Two steel poles of a permanent-magnet brake must be held concentric and at an exact height to each other, with magnets between them. From the front face of the inner pole's flange as datum, that pole is a 75 mm cylinder, the outer pole has an 80 mm recess whose floor lies 4.6 mm in front and narrows to a 76 mm bore, and the magnets stand round an 80 mm circle on the flange. The 0.5 mm gap between the poles steers the flux and must stay even, the outer pole's face may be only 0.005 mm off through this part, three screws clamp the joint with about 12 kN, and 5000 brakes are built a year.

A steel spacer would bridge the two poles and short the magnets, so the ring is 304 stainless, which is practically non-magnetic.

It does three jobs. The bore, 75.04 mm, sits on the inner pole, and the outside, 79.96 mm, enters the recess. Together the plays let the poles sit at most 0.04 mm off centre, small against the 0.5 mm gap. The magnets are placed round the same outside.

The two end faces are ground to a length of 4.6 mm. They set the outer pole's height, so the magnets' thickness has no part in it. 12 kN on the roughly 410 mm² that touch the recess's floor is 29 MPa, which doesn't crush the ring.

Bore and outside are turned in one chucking from tube, so they run true. Lead-ins of 0.3 mm help it into both poles.

CAD program (build123d, mm):

```python
"""Pole ring. Non-magnetic and ground to length: it centres the outer pole on the inner one, sets its height, and places the magnets round it.
Here z = 0 is the end on the recess's floor, and z runs rearward to the inner pole's flange at 4.6."""

from build123d import *

BRAKE_SEAT_AT = 299
INNER_POLE_D = 75
POLE_FACE_AT = 257
BRAKE_L = BRAKE_SEAT_AT - POLE_FACE_AT
BRAKE_FLANGE_T = 10
BRAKE_MAGNET_T = 3
MAGNET_PLAY = 0.1
POLE_RING_SEAT = 1.5
POLE_RING_PLAY = 0.04
OUTER_POLE_L = BRAKE_L - BRAKE_FLANGE_T - BRAKE_MAGNET_T - MAGNET_PLAY
BRAKE_MAGNET_BORE = 80


def profile(*points, on=Plane.XZ):
    """A closed outline through (u, v) or (u, v, corner radius); on the XZ plane it is a half section to revolve."""
    with BuildSketch(on) as sketch:
        with BuildLine():
            Polyline(*[p[:2] for p in points], close=True)
        make_face()
        for u, v, radius in (p for p in points if len(p) == 3):
            fillet(sketch.vertices().sort_by_distance((u, v, 0))[0], radius)
    return sketch.sketch


BRAKE_FLANGE_AT = BRAKE_L - BRAKE_FLANGE_T
POLE_RING_AT = OUTER_POLE_L - POLE_RING_SEAT
RING_LEAD = 0.3
POLE_RING_L = BRAKE_FLANGE_AT - POLE_RING_AT
POLE_RING_OUTSIDE, POLE_RING_INSIDE = (
    [(r + lead, POLE_RING_L), (r, POLE_RING_L - RING_LEAD), (r, RING_LEAD), (r + lead, 0)]
    for r, lead in (((BRAKE_MAGNET_BORE - POLE_RING_PLAY) / 2, -RING_LEAD), ((INNER_POLE_D + POLE_RING_PLAY) / 2, RING_LEAD)))

with BuildPart() as spacer:
    revolve(profile(*POLE_RING_OUTSIDE, *POLE_RING_INSIDE[::-1]), Axis.Z)

result = spacer.part
```
